Two carriages, one above the other, slide together along a gantry's beam. An upright axis has to hang on both and stand square to their travel. Design the piece between them; 200 a year.

The datum is midway between the carriages, u up and v to the left, as seen from the upright axis.

- Carriages: centres at u ±25, each 48 mm high, with M4 threads on a 30 mm square. Only the lower one is driven. It has reamed holes for 6 mm pins at (-11, -7.5) and (-39, 7.5). The upper one may sit a little off its nominal place.
- Upright axis: a beam 40 mm wide with a flat back. M4 threads at u ±58, v ±13.5, in 3 mm strips behind 1.5 mm lips; reamed holes for 3 mm pins at u ±58, v 0.
- The axis is fitted last, as a finished unit.
- Another bracket begins at u 89.

The axis and its load weigh about 75 N and tip the joint with about 4.5 N·m. Every millimetre of thickness adds to that overhang.

The order of fitting decides the holes. The plate goes on the carriages first, with eight M4 screws from the front, their heads sunk so that the upright beam lies flat over them. The beam is then held by four M4 screws from behind. At u ±58 these lie outside the carriages, which end at ±49, so a key still reaches them.

Two 6 mm pins fix the plate to the driven carriage and two 3 mm pins, 116 mm apart, square the upright axis to it. The upper carriage gets no pins: the 4.5 mm holes let it settle where its own rail puts it.

The plate is milled from 6061-T6, 132 x 40 x 8 mm, as wide as the beam. Pin holes 5.8 mm deep still leave a 2.2 mm floor, and I go no thicker because of the overhang. The load is small for the screws: 4.5 N·m over 116 mm is about 39 N for a pair.

The part in CadQuery (millimetres):

```python
"""Head plate, lying with its carriage side down on z = 0; x is u and y is v. Dowelled to the driven carriage and to the upright axis, which it squares; the upper carriage finds its own place under its screws."""

import cadquery as cq

CLEAR = {3: 3.4, 4: 4.5, 5: 5.5}
CBORE = {3: 6, 4: 7.5, 5: 10}
DOWEL_IN = {2.5: 3, 3: 5, 6: 5}
DOWEL_PRESS = 0.015
DOWEL_ROOM = 0.8
EXT_W = 40
BACK_SLOT_Y = 13.5
BLOCK_HOLES = (15, 28)
TOOL_HOLES = 30
JOIN_T = 8
JOIN_GRIP = 3.5
JOIN_R = 1.5
BEAM_STEP = 50
HEAD_PLATE_L, HEAD_SCREW_Z = 132, 58


def grid(a, b):
    return [(i * a / 2, j * b / 2) for i, j in ((-1, -1), (1, -1), (1, 1), (-1, 1))]


def beneath(points):
    """The same points, for a plane that is turned over."""
    return [(x, -y) for x, y in points]


def dowel_seats(body, face, points, d):
    """Blind holes, reamed tight, for the dowels that stand out of a plane."""
    return body.faces(face).workplane(origin=(0, 0, 0)).pushPoints(points).hole(d - DOWEL_PRESS, DOWEL_IN[d] + DOWEL_ROOM)


def counterbores(body, face, points, size, depth):
    return body.faces(face).workplane(origin=(0, 0, 0)).pushPoints(points).cboreHole(CLEAR[size], CBORE[size], depth)


CAR_PINS = grid(*BLOCK_HOLES)[::2]  # the driven carriage's two pin holes, from its own centre: along its travel, then across
HEAD_FRONT_SCREWS = [(side * BEAM_STEP / 2 + x, y) for side in (-1, 1) for x, y in grid(TOOL_HOLES, TOOL_HOLES)]
HEAD_BACK_SCREWS = grid(2 * HEAD_SCREW_Z, 2 * BACK_SLOT_Y)
HEAD_CAR_PINS = [(-BEAM_STEP / 2 - y, x) for x, y in CAR_PINS]
HEAD_LIFT_PINS = [(-HEAD_SCREW_Z, 0), (HEAD_SCREW_Z, 0)]

plate = (
    cq.Workplane("XY")
    .box(HEAD_PLATE_L, EXT_W, JOIN_T, centered=(True, True, False))
    .edges("|Z")
    .fillet(JOIN_R)
)
plate = counterbores(plate, ">Z", HEAD_FRONT_SCREWS, 4, JOIN_T - JOIN_GRIP)
plate = counterbores(plate, "<Z", beneath(HEAD_BACK_SCREWS), 4, JOIN_T - JOIN_GRIP)
plate = dowel_seats(plate, "<Z", beneath(HEAD_CAR_PINS), 6)
plate = dowel_seats(plate, ">Z", HEAD_LIFT_PINS, 3)

result = plate
```
